Underside and chassis of a 275 mm wide vacuum floor nozzle, 300,000 a year, this part glides on carpet and leads air to a hose. From the floor at the front middle, in mm out/back/up: 5 mm pins at 105 back, 20 up carry 40 × 12 wheels (hubs 22.4 long, centred 48.6 out) and yoke arms 33.5 out; the hose's 32.1 mm cuff ends 51 ahead of the pins, on an axis 8.5 above them that rises 6° rearward; a brush frame hinges on a 4 mm rod at 72 back, 19 up, over 7 mm springs at 60/17.5, its bristles and lips passing through at 9.2 and 49.5 back; a trim strip's five dovetails, 56 apart, drop in at the front; the selector's plate slides across above, its underside 24.5 up at 16.3 back and rising 16° rearward, with 2.4 mm wide cams at 17.5 back that reach down to 18.6 up; two felt thread lifters, 46 × 6 × 1.5, are glued in below at 18.5 and 49.5 back and reach the floor; and the cover's screw bosses end at 120/36/18.5, 46/34/25.5 and 46/71/34.5. It bears 100 N from a shoe on the selector, stops the yoke after 62° against 3 N m, and sees 25 kPa suction.

So many fixed points in one frame call for one injection moulding, in ABS for stiffness and toughness.

Only a ramped glide round the air channel comes down, to 0.5 mm above the floor; the skid under the hose lies 2.5 mm up and the remaining sole 4.5 mm, so they drag little on pile. The channel is 20 mm wide at the middle and rises into a hood and a 28.6 mm duct. One slide, drawn to the rear, forms the duct's bore and the hollow under the hose.

Each wheel runs between two cheeks about 3 mm thick, which hold the pin on both sides of the hub. A box on each inner cheek stops the yoke: its front wall at the top of the tilt, its rear wall at the bottom. Stays tie the cheeks to the hood and the rear screw pillars. Two bearers rise under the selector to take the shoe's weight, and open-topped cradles let the frame's rod drop in.

CAD program (FreeCAD, mm):

```python
"""Sole."""

import math
import FreeCAD as App
import Part
from FreeCAD import Vector

WALL = 2.2
DRAFT = 1
PLAY = 0.3
TAPER = 0.011  # of bores and spigots, a side
PIN_PLAY = 0.2  # of the pins in their holes
SIDES = (1, -1)
RIDE = 4  # the head's pieces are measured from this height above the floor
HALF_WIDTH, SKIRT_Z, LEAN = 137.5, 1, 3
WING_END, WING_BACK = 72, 90
CENTRE_SIDE = [(60.7, 2.2), (75, 58), (77.5, 124)]
CENTRE_BACK = 135
STRIP_X = 127.5
STRIP_H = 17
STRIP_TOP = SKIRT_Z + STRIP_H - 0.2
DOVETAIL_X, DOVETAIL = (-112, -56, 0, 56, 112), [(0.7, 2), (0.7, 3.3), (2.5, 4.8), (2.5, 7)]  # half width, y
SOLE_Z, SOLE_TOP, GLIDE_Z = 0.5, 2.8, 0.5 - RIDE
SOLE_T = SOLE_TOP - SOLE_Z
GLIDE = [(128.5, 15.2, 54.5, GLIDE_Z), (132.5, 10, 66, SOLE_Z)]  # half length, front, rear, height
SKID, SKID_END = [(37, 50, 126, -1.5), (39, 50, 130, SOLE_Z)], 128  # under the hose
SKID_TOP = App.Placement(Vector(0, 45, 0.9), App.Rotation(Vector(1, 0, 0), -0.55))
CHANNEL = [(30, 23, 43, 6), (140, 30, 42, 1)]  # x, front, rear, height
HOOD = [(30, 23, 43, -RIDE), (26, 23.5, 42.8, 8), (20, 29, 42.6, 18), (16.5, 38.5, 42.3, 33)]  # half length, front, rear, height
LEVEL = App.Placement(Vector(0, 0, 0), App.Rotation(Vector(1, 0, 0), 90) * App.Rotation(Vector(0, 1, 0), 180))  # z to the rear, y up
DUCT_D, DUCT_BORE, DUCT_Y, DUCT_Z = 35.6, 28.6, (40.5, 51), 19.9
DUCT = App.Placement(Vector(0, 0, DUCT_Z), App.Rotation()) * LEVEL
DUCT_TOP = App.Placement(Vector(0, 40, 35), App.Rotation(Vector(1, 0, 0), 20))
LIFTER, LIFTER_Y = (46, 6, 1.5), (18.5, 49.5)
GROOVE_X, GROOVE_W, GROOVE_Z = (43, 86), 11, 0
UPSTAND = [(2.5, SOLE_TOP), (5.5, SOLE_TOP), (5.35, 15), (3.15, 15)]  # y, z
STAY, STAY_Z = [(21.2, 43), (23.8, 43), (23.8, 54), (35.2, 76), (42, 71), (43.4, 73.2), (36.9, 78.4), (36.9, 99), (34.3, 99), (34.3, 80), (21.2, 54.6)], 24
STOP_X, STOP_WALL = 28, 2.8
BEARER_X, BEARER_Y, BEARER_GAP = 24, (13.4, 22), 0.2
SCREWS = [(120, 36, 14.5), (46, 34, 21.5), (46, 71, 30.5)]  # x, y, height of the joint
SCREW_SEAT = 2
POCKET_D = 7.6
ROD_Y, ROD_Z, ROD_D, DECK = 72, 15, 4, (14, 16)
ARM_X = (60, 104)
ARM_W = 8
BRUSH_X = (-86, 0, 86)
BRUSH_Y = 9.2
BRUSH_L = 76
LIP_X, LIP_Y, LIP = 75, 49.5, (98, 17.5, 1.5)
PAD_Y = 17.5
PAD_Z = 19
SPRING_D = 7
SPRING_L = 16
SLIDER_T = 2
KNOB_Y = 16.3
PLATE = App.Placement(Vector(0, KNOB_Y, 22.6), App.Rotation(Vector(1, 0, 0), 16))
CAM_W, CAM = 2.4, [(-5, 0), (3, 0), (29, 4.4), (30.5, 4.4), (33, 3.9), (39, 3.9)]  # travel, drop: ramp, crest and seat
PIVOT_Y, WHEEL_D, REST, RISE, TILT = 105, 40, 6, 8.5, 62
PIVOT = (0, PIVOT_Y, WHEEL_D / 2 - RIDE)
HEEL = [(-11, -14.5), (-11.3, -8.5), (-16.5, -4), (-17, 22), (-31, 42)]  # the rim below the hose, which meets the stops
SEAT_D, SEAT_Z = 33, (-40.3, -58)  # of the hose on the duct
LEAD_IN, BEAD = [(0, -0.7), (2.5, 0)], [(4, 0.25), (5, 0.25), (5.5, 0)]  # along the seat, height
WHEEL_X = 48.6
WHEEL_W = 12
PIN_D = 5
CHEEKS = [(34.2, 37.2), (60, 63.2)]


def about(middle, width):
    return middle - width / 2, middle + width / 2


def placed(part, location):
    part = part.copy()
    part.Placement = location * part.Placement
    return part


def above(plane, offset=0):
    """All the space on the upper side of a plane."""
    return placed(Part.makeBox(600, 600, 400, Vector(-300, -300, offset)), plane)


def rectangle(x, y, inset):
    return [(x[0] + inset, y[0] + inset), (x[1] - inset, y[0] + inset), (x[1] - inset, y[1] - inset), (x[0] + inset, y[1] - inset)]


def outline(points, grow, z, arcs=True):
    """A level wire around anticlockwise points, grown outward, with arcs about the corners that open."""
    up = Vector(0, 0, 1)
    corners = [Vector(x, y, z) for x, y in points]
    turns = []
    for i, corner in enumerate(corners):
        a = (corner - corners[i - 1]).normalize().cross(up)
        b = (corners[(i + 1) % len(corners)] - corner).normalize().cross(up)
        if arcs and grow * a.cross(b).z > 0:
            first = a if grow > 0 else b
            start = math.degrees(math.atan2(grow * first.y, grow * first.x))
            arc = Part.makeCircle(abs(grow), corner, up, start, start + math.degrees(a.getAngle(b)))
            turns.append((corner + a * grow, [arc], corner + b * grow))
        else:
            point = corner + (a + b) * (grow / (1 + a.dot(b)))
            turns.append((point, [], point))
    edges = []
    for (_, arc, start), (end, _, _) in zip(turns, turns[1:] + turns[:1]):
        edges += [*arc, Part.LineSegment(start, end).toShape()]
    return Part.Wire(edges)


def block(x, y, z, taper=DRAFT, corner=0):
    """A block between pairs of x, y and z that narrows from the first z to the second."""
    inset = (z[1] - z[0]) * math.tan(math.radians(taper))
    if corner:
        core = rectangle(x, y, corner)
        return Part.makeLoft([outline(core, corner, z[0]), outline(core, corner - inset, z[1])], True, True)
    # a wedge narrows along its y, which is turned upright
    wedge = Part.makeWedge(
        x[0], z[0], -y[1], -y[1] + inset, x[0] + inset,
        x[1], z[1], -y[0], -y[0] - inset, x[1] - inset,
    )
    return placed(wedge, App.Placement(Vector(0, 0, 0), App.Rotation(Vector(1, 0, 0), 90)))


def post(d, z, at=(0, 0), slope=TAPER):
    """A round post or bore, d across at the first z, that narrows toward the second."""
    height = abs(z[1] - z[0])
    return Part.makeCone(d / 2, d / 2 - slope * height, height, Vector(*at, z[0]), Vector(0, 0, z[1] - z[0]))


def prism(points, width):
    """An outline of (y, z), drawn out to both sides."""
    corners = [Vector(-width / 2, y, z) for y, z in points]
    return Part.Face(Part.makePolygon(corners + corners[:1])).extrude(Vector(width, 0, 0))


def cuff_seat(d, start, end, bead, side):
    """Half a seat for the hose, from its free end over lead-in and bead to its root."""
    line = [(d / 2 + TAPER * along + high, start + math.copysign(along, end - start)) for along, high in (*LEAD_IN, *bead, (abs(end - start), 0))]
    corners = [Vector(x, 0, z) for x, z in [(0, start), *line, (0, end), (0, start)]]
    return Part.Face(Part.makePolygon(corners)).revolve(Vector(0, 0, 0), Vector(0, 0, side), 180)


def funnel(levels, corner, grow=0):
    """Rounded rectangles (half length, front, rear, height), one above the other."""
    sections = [outline(rectangle((-half, half), (front, rear), corner), corner + grow, z) for half, front, rear, z in levels]
    return Part.makeLoft(sections, True, True)


def both(part):
    """A part of the right side, and its mirror image."""
    right = Part.makeCompound(part.Solids)
    left = right.mirror(Vector(0, 0, 0), Vector(1, 0, 0))
    return Part.makeCompound(right.Solids + left.Solids)


def round_corners(plate, radius, end):
    """Rounds a plate's upright edges at its front (min) or back (max)."""
    upright = [edge for edge in plate.Edges if abs(edge.Vertexes[0].Z - edge.Vertexes[-1].Z) > SOLE_T / 2]
    y = end(edge.Vertexes[0].Y for edge in upright)
    return plate.makeFillet(radius, [edge for edge in upright if abs(edge.Vertexes[0].Y - y) < 0.001])


def wing_plate(inset):
    rise = WING_BACK - WING_END
    radius = (HALF_WIDTH**2 + rise**2) / (2 * rise)
    x = HALF_WIDTH - inset
    y = WING_BACK - radius + math.sqrt((radius - inset) ** 2 - x**2)
    corners = [Vector(-x, y, SOLE_Z), Vector(-x, inset, SOLE_Z), Vector(x, inset, SOLE_Z), Vector(x, y, SOLE_Z)]
    back = Part.Arc(corners[3], Vector(0, WING_BACK - inset, SOLE_Z), corners[0]).toShape()
    plate = Part.Face(Part.Wire([*Part.makePolygon(corners).Edges, back])).extrude(Vector(0, 0, SOLE_T))
    plate = round_corners(plate, 7 - inset, min)
    return round_corners(plate, 14 - inset, max)


def centre_plate(inset):
    (x0, y0), (x1, y1), (x2, y2) = [(x - inset, y + inset * inward) for (x, y), inward in zip(CENTRE_SIDE, (0.5, 0, -0.75))]
    front_left, front_right = Vector(-x0, y0, SOLE_Z), Vector(x0, y0, SOLE_Z)
    back_left, back_right = Vector(-x2, y2, SOLE_Z), Vector(x2, y2, SOLE_Z)
    edges = [
        Part.LineSegment(front_left, front_right).toShape(),
        Part.Arc(front_right, Vector(x1, y1, SOLE_Z), back_right).toShape(),
        Part.Arc(back_right, Vector(0, CENTRE_BACK - inset, SOLE_Z), back_left).toShape(),
        Part.Arc(back_left, Vector(-x1, y1, SOLE_Z), front_left).toShape(),
    ]
    plate = Part.Face(Part.Wire(edges)).extrude(Vector(0, 0, SOLE_T))
    return round_corners(plate, 20 - inset, max)


def dovetails(grow):
    """Ribs behind the front strip, which drop into the sole's upstand."""
    half = [(x + grow, y - grow / 2) for x, y in DOVETAIL]
    points = half + [(-x, y) for x, y in half[::-1]]
    drop = STRIP_TOP + 1 - SOLE_TOP
    top = outline(points, 0, STRIP_TOP + 1)
    foot = outline(points, -drop * math.tan(math.radians(0.55)), SOLE_TOP, arcs=False)
    rib = Part.makeLoft([top, foot], True, True)
    return Part.makeCompound([rib.translated(Vector(x, 0, 0)) for x in DOVETAIL_X])


def airway(wall):
    """The cross channel, the hood over its mouth and the grooves that draw dirt in from the front edge, grown by a wall."""
    stations = [(-x, *rest) for x, *rest in CHANNEL[::-1]] + CHANNEL
    sections = [
        Part.makePolygon(
            [
                Vector(x, front - wall, -RIDE),
                Vector(x, front - wall + (z + RIDE) / 6, z + wall),
                Vector(x, rear + wall - (z + RIDE) / 20, z + wall),
                Vector(x, rear + wall, -RIDE),
                Vector(x, front - wall, -RIDE),
            ]
        )
        for x, front, rear, z in stations
    ]
    channel = Part.makeLoft(sections, True, True)
    *lower, (half, front, rear, top) = [(half, front - 0.3, rear + 0.3, z) for half, front, rear, z in HOOD]
    hood = funnel([*lower, (half, front, rear, top + wall)], 1.5, wall)
    grooves = [both(block(about(x, GROOVE_W + 3 * wall), (0, CHANNEL[1][1] + 2), (-RIDE, GROOVE_Z + wall), 20)) for x in GROOVE_X]
    return [channel, hood, *grooves]


def sole_room():
    """The hollow over the glide and the skid."""
    glide = funnel(GLIDE, 4).translated(Vector(0, 0, SOLE_T)).cut(block(about(0, STAY[0][0] + STAY[1][0]), (HOOD[0][2], 70), (-RIDE, 5)))
    skid = block(about(0, 2 * CHEEKS[0][0] + 2), (HOOD[0][2], 150), (-RIDE, SOLE_TOP), 0).common(above(SKID_TOP))
    return glide.fuse(skid)


def sole_slots():
    """For the bristles, the lips and the wheels."""
    strips = [(about(x, BRUSH_L + 2), about(BRUSH_Y + 0.5, 5)) for x in BRUSH_X] + [(about(side * LIP_X, LIP[0] + 2), about(LIP_Y + 0.7, 4)) for side in SIDES]
    wheels = [block(about(side * WHEEL_X, WHEEL_W + 4), about(PIVOT_Y, WHEEL_D - 6), (-RIDE, SOLE_TOP), corner=4) for side in SIDES]
    return [block(x, y, (-RIDE, SOLE_TOP), corner=1) for x, y in strips] + wheels


def screw_pockets():
    return [both(post(POCKET_D, (z - SCREW_SEAT, 0), (x, y), -TAPER)) for x, y, z in SCREWS]


def duct_bore():
    return placed(post(DUCT_BORE, (DUCT_Y[1] + 17, DUCT_Y[0] + 0.5)), DUCT).cut(above(DUCT_TOP, -2))


def pin_hole():
    start = Vector(CHEEKS[0][0] - 1, PIVOT[1], PIVOT[2])
    return Part.makeCylinder((PIN_D + PIN_PLAY) / 2, HALF_WIDTH, start, Vector(1, 0, 0))


def neck(tilt=0):
    """The place of the yoke's neck, raised by a tilt."""
    pivot = App.Placement(Vector(*PIVOT), App.Rotation(Vector(1, 0, 0), REST + tilt))
    return pivot * App.Placement(Vector(0, 0, RISE), App.Rotation()) * LEVEL


def heel_at(tilt, edge, share):
    """(y, z) of a point on an edge of the yoke's lower rim."""
    a, b = HEEL[edge:edge + 2]
    y, z = (p + (q - p) * share for p, q in zip(a, b))
    point = neck(tilt).multVec(Vector(0, y, z))
    return point.y, point.z


def tilt_stop():
    """A box on the inner cheek: its front wall stops the raised yoke, its rear wall the lowered one."""
    foot, front, rest, rear = heel_at(TILT, 0, -0.4), heel_at(TILT, 0, 0.8), heel_at(0, 2, 0.65), heel_at(0, 2, 0.9)
    side = prism([foot, front, (PIVOT_Y + 8, front[1]), rest, rear, (rear[0] + 0.5, foot[1])], 200)
    pocket = block((STOP_X + STOP_WALL, CHEEKS[0][0] + 0.1), (front[0] + STOP_WALL - 0.5, rear[0] - STOP_WALL), (-1, 20), -DRAFT)
    return block((STOP_X, CHEEKS[0][1] - 0.1), (PIVOT_Y - 9, SKID_END), (-1, 20)).common(side).cut(pocket)


def stays():
    """From each inner cheek to the hood and to the rear pillar."""
    # the lower section lies just inside the floor
    sections = [outline(STAY, -rise * math.tan(math.radians(0.6)), GLIDE_Z + 2 + rise) for rise in (0.2, STAY_Z - GLIDE_Z - 2)]
    top = App.Placement(Vector(0, STAY[0][1], STAY_Z - 9), App.Rotation(Vector(1, 0, 0), 20))
    return both(Part.makeLoft(sections, True, True).cut(above(top)))


floor, inside = GLIDE_Z + SOLE_T, block(about(0, 2 * (HALF_WIDTH - WALL - PLAY)), (12, PIVOT_Y), (SOLE_TOP - 1, 50), LEAN)
sole = wing_plate(WALL + PLAY).fuse(centre_plate(WALL + PLAY))
sole = sole.fuse(funnel(GLIDE, 4)).fuse(funnel(SKID, 4))
room = sole_room()
for part in [*airway(WALL), stays()]:
    room = room.cut(part)
sole = sole.cut(room).cut(block(about(0, 2 * CHEEKS[0][0] + 2), (SKID_END, 150), (-RIDE, 5), 0))
for part in [*airway(WALL)[:2], stays()]:
    sole = sole.fuse(part.common(inside))

# duct: level, with a seat in line with the hose that has its bead on the upper half
sole = sole.fuse(placed(post(DUCT_D, DUCT_Y[::-1], slope=-TAPER), DUCT).cut(above(DUCT_TOP)))
upper = cuff_seat(SEAT_D, *SEAT_Z, BEAD, 1)
lower = cuff_seat(SEAT_D, *SEAT_Z, [], -1)
behind = Part.makeBox(600, 400, 600, Vector(-300, DUCT_Y[1], -300))
for half in (upper, lower):
    sole = sole.fuse(placed(half, neck()).common(behind))

# upstand that backs and holds the front strip
upstand = prism(UPSTAND, 2 * STRIP_X).common(block(about(0, 2 * STRIP_X - 14), (0, 9), (SOLE_TOP, 20)))
sole = sole.fuse(upstand.cut(dovetails(0.1)))

# bearers that take a foot's weight on the knob, notched for the cams
bearer = block(about(BEARER_X, 2), BEARER_Y, (floor, 30), 0.6).cut(above(PLATE, -SLIDER_T - BEARER_GAP))
notch = block(about(BEARER_X, 4), about(PAD_Y, CAM_W + 1), (PAD_Z - CAM[2][1] - 0.8, 30), -DRAFT)
sole = sole.fuse(both(bearer.cut(notch)))

# screw pillars, spring posts, and cradles for the carrier's rod
for x, y, z in SCREWS:
    sole = sole.fuse(both(post(POCKET_D + 3.6, (z, SOLE_TOP - 1), (x, y), -TAPER)))
for d, high in ((SPRING_D + 1, 0), (4.4, 3)):
    sole = sole.fuse(both(post(d, (floor, DECK[1] - SPRING_L + high), (ARM_X[0], PAD_Y))))
for x, way in zip(ARM_X, SIDES):
    cradle = about(x + way * (ARM_W / 2 + 1.5), 2.4)
    sole = sole.fuse(both(block(cradle, about(ROD_Y, 10), (SOLE_TOP, ROD_Z + ROD_D / 2))))
r = (ROD_D + PLAY) / 2
front_low, front_high = Vector(ARM_X[0], ROD_Y - r, ROD_Z), Vector(ARM_X[0], ROD_Y - r, ROD_Z + 4)
rear_low, rear_high = Vector(ARM_X[0], ROD_Y + r, ROD_Z), Vector(ARM_X[0], ROD_Y + r, ROD_Z + 4)
slot = Part.Wire(
    [
        Part.LineSegment(rear_low, rear_high).toShape(),
        Part.Arc(rear_high, Vector(ARM_X[0], ROD_Y, ROD_Z + 4 + r), front_high).toShape(),
        Part.LineSegment(front_high, front_low).toShape(),
        Part.Arc(front_low, Vector(ARM_X[0], ROD_Y, ROD_Z - r), rear_low).toShape(),
    ]
)
rod_slot = Part.Face(slot).extrude(Vector(ARM_X[1] - ARM_X[0], 0, 0))
sole = sole.cut(both(rod_slot))

# cheeks for the pivot pins, and the stops of the tilt
cheek = prism([(PIVOT_Y - 17, 0), (PIVOT_Y + 18, 0), (PIVOT_Y + 6, STAY_Z), (PIVOT_Y - 7, STAY_Z)], 200)
for x, z in zip(CHEEKS, (0, SOLE_TOP)):
    sole = sole.fuse(both(block(x, about(PIVOT_Y, 40), (z, 30), 0.6).common(cheek)))
sole = sole.fuse(both(tilt_stop()))

beds = [block(about(0, LIFTER[0] + PLAY), about(y, LIFTER[1] + PLAY), (-RIDE, LIFTER[2] - RIDE), 0) for y in LIFTER_Y]
for hollow in [*airway(0), duct_bore(), *screw_pockets(), both(pin_hole()), *sole_slots(), *beds]:
    sole = sole.cut(hollow)
for x, y, z in SCREWS:
    sole = sole.cut(both(post(3.9, (z, z - SCREW_SEAT - 1), (x, y))))

result = sole.removeSplitter()
Part.show(result)
```
